- Replaceable point of a scrap grapple's tine. It digs into the heap and wears away.
- Datum: the end edge of the tine's shell, 260 mm wide. A 20 mm thick seat plate, its inner face level with the shell's outer face, runs 185 mm ahead of that edge and tapers from 236 to 67 mm in width. The tip lies on its inner face.
- The seat has three M16 threads: two 50 mm ahead, 50 mm to each side, and one 130 mm ahead in the middle.
- Five tips meet when closed. The room for each is 178 mm to either side at the shell's edge and 21 mm at 250 mm ahead.
- Load: 26 kN at the point, pressing the tip onto its seat.
- Scrap scrapes along the inner face. Changed in the yard with hand tools.
- 600 a year, plus spares.

Wear decides the material: 25 mm plate of 450 HB, laser-cut, because it is too hard for much machining.

The outline tapers from 244 mm at the shell to 16 mm at the point, 250 mm ahead. It overlaps the seat by about 4 mm on each side, so the tip wears and the seat doesn't. A 20 degree bevel on the inner face leaves 8 mm at the point. With 26 kN right at the end, bending peaks about 10 mm behind it, at some 460 MPa. This steel yields above 1,000 MPa.

The point stands 65 mm ahead of the seat's end, so the load presses the tip on that end and tries to lift its back. Even if the middle screw, 55 mm behind the end, held the tip alone, it would be pulled with 26 x 65 / 55 = 31 kN. An M16 of class 10.9 takes a preload of some 80 kN even with a low head, so the three M16 screws mainly clamp. Their low heads sink flush into counterbores 30 mm wide and 9 mm deep, out of the way of sliding scrap. That leaves 16 mm of plate under each head, as much as the screw's diameter, which helps it to keep its preload.

The model, in build123d:

```python
"""Tip."""

from functools import cache
from math import radians, tan
from build123d import *

CLEARANCE = {8: 9, 10: 11, 12: 13.5, 16: 17.5, 20: 22}
TIP_T, TIP_L, TIP_BACK, TIP_NOSE = 25, 250, 122, 8
TIP_BEVEL, TIP_LAND = 20, 8
TIP_BOLTS, TIP_SCREW, TIP_SINK_D = ((50, 50), (50, -50), (130, 0)), 16, 30
TIP_SINK = 9


def outline(*corners):
    """A flat outline through (point, corner radius) pairs or plain points."""
    corners = [(Vector(c[0]), c[1]) if isinstance(c, tuple) and not isinstance(c[0], (int, float)) else (Vector(c), 0) for c in corners]
    with BuildSketch() as flat:
        with BuildLine():
            Polyline(*[point for point, _ in corners], close=True)
        make_face()
        for point, radius in corners:
            if radius:
                fillet(flat.vertices().sort_by_distance(point)[0], radius)
    return flat.sketch


def both_sides(*corners):
    """The same, from its half above the x axis: (x, half width, corner radius)."""
    return outline(*[((x, -y), r) for x, y, r in corners], *[((x, y), r) for x, y, r in reversed(corners)])


def tip_flat():
    return both_sides((0, TIP_BACK, 4), (TIP_L, TIP_NOSE, 4))


TIP_BEVEL_L = (TIP_T - TIP_LAND) / tan(radians(TIP_BEVEL))


@cache
def make_tip():
    with BuildPart() as piece:
        extrude(tip_flat(), TIP_T, dir=(0, 0, 1))
        with BuildSketch(Plane.XZ):
            Polygon((TIP_L - TIP_BEVEL_L, TIP_T), (TIP_L, TIP_LAND), (TIP_L, TIP_T), align=None)
        extrude(amount=TIP_BACK, both=True, mode=Mode.SUBTRACT)
        with Locations([(x, y, TIP_T) for x, y in TIP_BOLTS]):
            CounterBoreHole(CLEARANCE[TIP_SCREW] / 2, TIP_SINK_D / 2, TIP_SINK)
    return piece.part


result = make_tip()
```
